A breaker's 230 V control wires end on 47 M3 clamp screws, reached from the front with fork lugs up to 7 mm wide, and one insulating block has to hold their brass blades so that none turns or slides as its screw is tightened. It sits on a flat hood face with two M5 screws 265 mm apart; the blades have heads 7.4 x 10 x 1.5 mm, with a threaded collar 4.5 mm across that stands 1.3 mm out behind, and tails 4 mm wide, with a barb 0.2 mm proud on each edge 6 mm below the screw, 24 reaching 34 mm and 23 reaching 46.5 mm below their screws, and all must end 39 mm below the M5 line for soldering. A shroud, hollow to 23.5 mm ahead of the hood, covers the tails up to 21 mm below that line, between end blocks 242.4 mm apart that rise to 10.5 mm below it; the switchboard's door sheet is 48 mm ahead of the hood, and 20,000 blocks are made a year.

Forty-seven screws at 10 mm pitch would make a single row 470 mm long, so there are two rows, of 24 and 23. The upper one is set back 11 mm and shifted by half a pitch; wires from the lower lugs can then rise in front of it, out of cells that are open at the top.

Each cell is 8 mm wide. That admits a 7 mm fork, stops a 7.4 mm blade head from turning, and leaves 2 mm of wall to the next cell. Below every cell, close slots of 4 x 1.5 mm in the block's walls hold the tail.

The block is injection moulded in flame-retardant polycarbonate, which insulates and is tough enough for blades pressed into it. It is cored from behind to walls of about 2.5 mm, so that it cools evenly. Ears 3 mm thick at both ends take the M5 screws and pass above the shroud's end blocks.

The part in CadQuery (millimetres):

```python
"""Terminal strip. x = 0 is its middle, y = 86 the hood face, with the front toward -y, and z = 387 the line of the M5 screws."""

import cadquery as cq


def both(*spots):
    """Each spot on the left and on the right."""
    return [(hand * x, *rest) for x, *rest in spots for hand in (-1, 1)]


def row(count, pitch, middle=0):
    return [middle + (k - (count - 1) / 2) * pitch for k in range(count)]


DRAFT = 0.5
CLEAR = {3: 3.4, 4: 4.5, 5: 5.5, 6: 6.6, 8: 9, 12: 13}
HOOD_FACE = 86
WAY_PITCH, WAY_WIDTH = 10, 8
LOW_WAYS, HIGH_WAYS = row(24, WAY_PITCH), row(23, WAY_PITCH)
LOW_WAY, HIGH_WAY = (68.2, 382), (79.2, 394.5)  # floor of the cells, height of the screws
STRIP_FRONT, STRIP_STEP, STRIP_Z = 60, 71, (366, 389, 402)
STRIP_EAR, EAR_T, STRIP_WALL = (141, 378, 399), 3, 2.5
BLADE_T = 1.5
BLADE_TAIL = 4
BLADE_COLLAR = (4.5, 1.3)
SLOT_FLARE = (0.8, 4, 8)
STRIP_SCREWS = both((132.5, 387))


def rounded(wide, high, r):
    return cq.Sketch().rect(wide, high).vertices().fillet(r)


def from_back(z=0):
    """Workplane on the back face, looking forward: x across, y up."""
    return cq.Workplane("XZ", origin=(0, HOOD_FACE, z))


def from_front(y):
    """Workplane looking backward: x up, y across."""
    return cq.Workplane("ZX", origin=(0, y, 0))


(foot, step, top), wall = STRIP_Z, STRIP_WALL
low, high = LOW_WAYS[-1] + 6, HIGH_WAYS[-1] + 6

lower = from_back((foot + step) / 2).rect(2 * low, step - foot).extrude(HOOD_FACE - STRIP_FRONT, taper=DRAFT)
upper = from_back((step - 1 + top) / 2).rect(2 * high, top - step + 1).extrude(HOOD_FACE - STRIP_STEP, taper=DRAFT)
ear_x, ear_z0, ear_z1 = STRIP_EAR
ears = from_back((ear_z0 + ear_z1) / 2).rect(2 * ear_x, ear_z1 - ear_z0).extrude(EAR_T).edges("|Y").fillet(2)
strip = lower.union(upper).union(ears)

# cored from behind
for half, z0, z1, floor in (
    (low, foot, step, LOW_WAY[0] + 0.5),
    (low - 1, foot + 1, foot + 11, STRIP_FRONT),
    (high, step - wall, top, HIGH_WAY[0] + 0.5),
):
    core = (
        from_back((z0 + z1) / 2)
        .placeSketch(rounded(2 * (half - wall), z1 - z0 - 2 * wall, 1))
        .extrude(HOOD_FACE - floor - wall, taper=DRAFT)
        .faces("<Y")
        .edges()
        .fillet(0.7)
    )
    strip = strip.cut(core)

for ways, (floor, z), front in ((LOW_WAYS, LOW_WAY, STRIP_FRONT), (HIGH_WAYS, HIGH_WAY, STRIP_STEP)):
    cells = (
        from_front(front)
        .pushPoints([(z + 2.4, x) for x in ways])
        .placeSketch(rounded(15, WAY_WIDTH, 0.7))
        .extrude(floor - front, taper=DRAFT)
    )
    collars = (
        from_front(floor)
        .pushPoints([(z + 3.4, x) for x in ways])
        .placeSketch(rounded(12, BLADE_COLLAR[0] + 0.4, 1.5))
        .extrude(BLADE_COLLAR[1] + 0.1, taper=DRAFT)
    )
    screws = from_front(floor).pushPoints([(z, x) for x in ways]).circle(CLEAR[3] / 2).extrude(4)

    # tight under the cells, flared in the foot
    slots = cq.Workplane("XY", origin=(0, 0, foot)).pushPoints([(x, floor - BLADE_T / 2) for x in ways])
    tight = slots.rect(BLADE_TAIL, BLADE_T).extrude(z - foot)
    by, depth, angle = SLOT_FLARE
    flared = slots.rect(BLADE_TAIL + 2 * by, BLADE_T + 2 * by).extrude(depth, taper=angle)

    strip = strip.cut(cells).cut(collars).cut(screws).cut(tight).cut(flared)

strip = strip.cut(from_back().pushPoints(STRIP_SCREWS).circle(CLEAR[5] / 2).extrude(EAR_T))

result = strip
```
